A small indoor rover has a shallow body, closed on each side by a wall that also holds two wheel bearing housings. Measure from the wall's centre. The housings sit at x = ±118 mm; each has a 25.95 mm round pilot and four M4 threads on a 36 mm circle, at 45° to the horizontal. A belt between the two axles pulls them together with 150 N plus its pretension, 33 mm inside the wall's middle plane. Each wheel puts about 100 N upward at most, 26.5 mm outside the wall's middle plane. The floor and deck sheets meet the wall flush: their outside is 58 mm high, with round ends of 29 mm radius about the axles. Joining angles inside have 3.1 mm holes at x = ±68 and ±80, 16 mm below and 15 mm above centre; that joint stays closed. Forty are needed a year.

The outline follows the sheets it closes: 294 × 58 mm with fully round ends. I make it flat from 3 mm 6061-T6, laser-cut, since nothing on it needs a bend.

Each wheel brings a moment of 100 N × 26.5 mm = 2.7 N m, and the belt a greater one, 150 N × 33 mm = 5 N m plus its pretension's. The housing spreads them over its screw circle, and 16 mm of plate remains above and below each 26 mm hole. Even without the housing's help these two strips, 32 × 3² / 6 = 48 mm³, would see only 5000 / 48 = 104 MPa from the belt's 150 N. 6061-T6 yields at about 275 MPa, which leaves room for the pretension.

Those two holes set the belt's centre distance and locate the housings with 0.05 mm of play. They are therefore cut under size and bored together in one set-up, 236 mm apart. The screw holes are 4.5 mm, so the pilot locates and the screws only clamp. Eight 3.1 mm holes take 3 mm rivets, a joint that never has to be opened. The pattern is symmetrical end to end, so one part serves both sides of the rover.

The model, in CadQuery:

```python
"""Side wall. Y points down."""

import math
import cadquery as cq

SHEET, PLATE = 2, 3
CLEAR = {2.5: 2.9, 3: 3.4, 4: 4.5, 5: 5.5}
WHEELBASE = 236
TYRE_D = 146
AXLE_X, AXLE_Z = WHEELBASE / 2, TYRE_D / 2
BODY_H = 58
DECK_T = PLATE  # the deck is thicker than the floor
BELLY_Z, DECK_Z = AXLE_Z - BODY_H / 2, AXLE_Z + BODY_H / 2
FLOOR_Z, CEILING_Z = BELLY_Z + SHEET, DECK_Z - DECK_T
ANGLE_GAUGE = 11
RIVET_X = (-80, -68, 68, 80)
RIVET_HOLE = 3.1
RIVET_Z = (FLOOR_Z + ANGLE_GAUGE, CEILING_Z - ANGLE_GAUGE)
PILOT_D = 26
HOUSING_PCD = 36


def square(pitch):
    return [(a * pitch / 2, b * pitch / 2) for a in (-1, 1) for b in (-1, 1)]


HOUSING_SCREWS = square(HOUSING_PCD / math.sqrt(2))

wall = (
    cq.Workplane("XY")
    .slot2D(WHEELBASE + BODY_H, BODY_H)
    .extrude(PLATE)
    .faces(">Z")
    .workplane(origin=(0, 0, 0))
    .pushPoints([(-AXLE_X, 0), (AXLE_X, 0)])
    .hole(PILOT_D)
    .pushPoints([(a + x, y) for a in (-AXLE_X, AXLE_X) for x, y in HOUSING_SCREWS])
    .hole(CLEAR[4])
    .pushPoints([(x, AXLE_Z - z) for x in RIVET_X for z in RIVET_Z])
    .hole(RIVET_HOLE)
)

result = wall
```
